This is the centre of a robot's ankle, which pitches 45° up and 35° down and rolls 25° either way. Both axes meet in one point, the datum.

- Pitch axis, x: the shank ends in a fork with closed eyes. Flanged bushes in them have 10 mm bores, and 26 mm stays free between the flanges. The fork is 40 mm wide outside.
- Roll axis, y: two lugs on the foot carry flanged bushes with 12 mm bores. The flanges face each other at y = ±16. The front lug ends at y = −29; the rear one is deeper, and its blind bore ends at y = 30.5. The lugs are put on from front and back.
- Load: up to 5 kN straight down the leg, from the body's weight and the rods that move the foot.
- Bushes run dry, indoors.
- 100 pieces a year.

The lugs arrive from front and back, so the roll journals can be part of the piece. The fork's eyes are closed, so pitch journals could never get in. There I bore the block and press a 10 mm dowel pin through it once it stands in the fork.

That makes a turned part: a 30 mm middle with an 11.96 mm journal on each side, 58 mm long in all. The shoulders stop 0.05 mm short of each bush flange. Two milled flats, 25.8 mm apart, leave 0.1 mm a side in the fork. The pin's hole is 9.98 mm.

Each journal takes 2.5 kN about 7 mm from its shoulder, so it bends at 2,500 × 7 / 168 = 104 MPa. 42CrMo4 carries that without hardening, and a blackened finish suffices indoors.

The part in CadQuery (millimetres):

```python
"""Ankle cross. The roll axis is z, the pitch axis x."""

import cadquery as cq

LEAD_IN = 0.5
PRESS = 0.02
YOKE_GAP, CROSS_PIN, CROSS_JOURNAL, CROSS_LENGTH = 28, 10, 12, 32
LUG = 12

LUG_Y = CROSS_LENGTH / 2 + 1

journal, half, flat = CROSS_JOURNAL / 2 - 0.02, CROSS_LENGTH / 2, YOKE_GAP / 2 - 1.1

journals = (
    cq.Workplane("XY")
    .circle(journal)
    .extrude(LUG_Y + LUG, both=True)
    .faces("|Z")
    .edges()
    .chamfer(LEAD_IN)
)
bore = cq.Workplane("YZ").circle((CROSS_PIN - PRESS) / 2).extrude(flat + 1, both=True)

cross = (
    cq.Workplane("XY")
    .circle(15)
    .extrude(half - 0.05, both=True)
    .faces("|Z")
    .edges()
    .chamfer(1)
    .intersect(cq.Workplane("XY").box(2 * flat, 40, 80))
    .union(journals)
    .cut(bore)
)

result = cross
```
